Design the rigid centre of a toy car's wheel, which a child pushes onto a 2 mm steel axle (up to 0.03 mm under size) with the palm. Take the tyre's middle plane as datum. The axle's end must stop 2.0 mm outboard of it, and the hub must end 6.7 mm inboard, where it pushes a 5.8 mm collar, or a gear with a 15 mm recess, into place. The soft tyre is 9.8 mm wide with a 16.5 mm bore; inside, a channel 5.8 mm wide reaches 19.6 mm diameter between two 2 mm walls. Each wheel carries up to 17.6 N and passes on at most 0.3 mN m. The axle's end must be covered. The car lives outdoors at -20 to 60 °C, and 400,000 hubs are needed a year.

PP is light, tough and gives under a push fit; the hub is injection moulded. The grade must be an impact copolymer with a UV stabiliser: plain homopolymer turns brittle near 0 °C, and any PP without stabiliser cracks after months in the sun. The rim is 17 mm across, so the tyre sits stretched by 0.5 mm. A bead 5.8 mm wide and 0.6 mm high fills the channel's width and stops the tyre walking off.

A 5.4 mm boss reaches inboard to push the collar, and it also enters the gear's recess. The blind bore starts as a plain 2.1 mm guide, which lines up the axle before it meets resistance. Three ribs, 0.2 mm wide and 5 mm long, then grip at 1.91 mm. They lie from 3 mm inboard to 2 mm outboard of the datum, right under the tyre's load. The bore's floor is the stop, with 1.3 mm of plastic covering the axle's end.

Six spokes join boss and rim, each backed by a rib 0.9 mm thick and 2.8 mm high, which stiffens it with thin walls.

The model, in build123d:

```python
"""Wheel hub. Origin in the tyre's middle plane, +z outward. The axle bottoms in the boss, whose end then has set the collar or gear."""

import math
from build123d import *

SIDE_PLAY = 0.6  # of each axle, in all, once both its ends bottom in the wheels
DRAFT = 1
LEAD_IN = 0.3
PLATE_W = 35
ROOT_R = 0.4
AXLE_D = 2
AXLE_L = 60
PRESS_BORE = AXLE_D + 0.1
PRESS_GRIP = AXLE_D - 0.09
GRIP_RIBS, GRIP_RIB_W = 3, 0.2  # the ribs crush, so their width sets the force
HUB_GRIP = 5  # length of a hub's ribs
COLLAR_L = 3.5
TYRE_W = 9.8
TYRE_WALL = 2
RIM_D, RIM_T = 17, 0.9
BOSS_D, BOSS_OUT = 5.4, 1.8
BEAD_H = 0.6
WEB_T, WEB_DISH = 1.2, 1.3
SPOKES, SPOKE_W, SPOKE_R = 6, 1.8, 0.6
RIB_T, RIB_H = 0.9, 2.8  # behind each spoke
CAP_D, CAP_H, CAP_RING = 6, 0.7, 1.4
COLLAR_X = (PLATE_W + SIDE_PLAY) / 2
WHEEL_X = COLLAR_X + COLLAR_L + BOSS_OUT + TYRE_W / 2


def tan(degrees):
    return math.tan(math.radians(degrees))


def ribbed_bore(bore=PRESS_BORE, grip=PRESS_GRIP, rib_w=GRIP_RIB_W):
    """The section of a press bore: three narrow ribs stand in to the diameter grip."""
    with BuildSketch() as section:
        Circle(bore / 2)
        with PolarLocations(0, GRIP_RIBS):
            Rectangle(bore, rib_w, align=(Align.MIN, Align.CENTER), mode=Mode.SUBTRACT)
        Circle(grip / 2)
    return section.sketch


side, rim, boss = TYRE_W / 2, RIM_D / 2, BOSS_D / 2
bead = side - TYRE_WALL
face = side - WEB_DISH
back = face - WEB_T
lean = (back + side) * tan(DRAFT)
cap, lip = CAP_D / 2, rim - RIM_T
with BuildPart() as hub:
    with BuildSketch(Plane.XZ) as section:
        Polygon((0, -side - BOSS_OUT), (boss, -side - BOSS_OUT), (boss + lean, back), (lip - lean, back), (lip, -side),
                (rim, -side), (rim, -bead), (rim + BEAD_H, -bead), (rim + BEAD_H + bead * tan(DRAFT), 0), (rim + BEAD_H, bead), (rim, bead),
                (rim, side), (lip, side), (lip - lean, face), (cap, face), (cap - lean, face + CAP_H),
                (cap - CAP_RING, face + CAP_H), (cap - CAP_RING - lean, face - LEAD_IN), (0, face - LEAD_IN), align=None)
        fillet(section.vertices().filter_by(lambda v: abs(v.Y - back) < 0.01 or abs(v.Y - face) < 0.01), ROOT_R)
        fillet(section.vertices().filter_by(lambda v: abs(v.Y - face + LEAD_IN) < 0.01 and v.X > 0), ROOT_R)
        chamfer(section.vertices().filter_by(lambda v: abs(v.X - rim - BEAD_H) < 0.01 or abs(v.X - lip) < 0.01), LEAD_IN)
    revolve(axis=Axis.Z)
    # Openings between the spokes
    with BuildSketch(Plane.XY.offset(face)) as openings:
        Circle(lip - 2 * ROOT_R)
        Circle(cap + 2 * ROOT_R, mode=Mode.SUBTRACT)
        with PolarLocations(0, SPOKES):
            Rectangle(rim, SPOKE_W, align=(Align.MIN, Align.CENTER), mode=Mode.SUBTRACT)
        fillet(openings.vertices(), SPOKE_R)
    extrude(amount=-WEB_T, mode=Mode.SUBTRACT)
    with BuildSketch(Plane.XY.offset(face)):
        with PolarLocations((boss + lip) / 2, SPOKES):
            Rectangle(lip - boss + RIM_T, RIB_T)
    extrude(amount=-WEB_T - RIB_H)
    # Bore: a chamfer, a plain guide, then the ribs down to its floor
    floor, mouth, guide = AXLE_L / 2 - WHEEL_X, -side - BOSS_OUT, PRESS_BORE / 2
    with BuildSketch(Plane.XZ):
        Polygon((0, mouth), (guide + LEAD_IN, mouth), (guide, mouth + LEAD_IN), (guide, floor - HUB_GRIP), (0, floor - HUB_GRIP + guide), align=None)
    revolve(axis=Axis.Z, mode=Mode.SUBTRACT)
    extrude(Pos(0, 0, floor) * ribbed_bore(), amount=-HUB_GRIP, mode=Mode.SUBTRACT)

result = hub.part
```
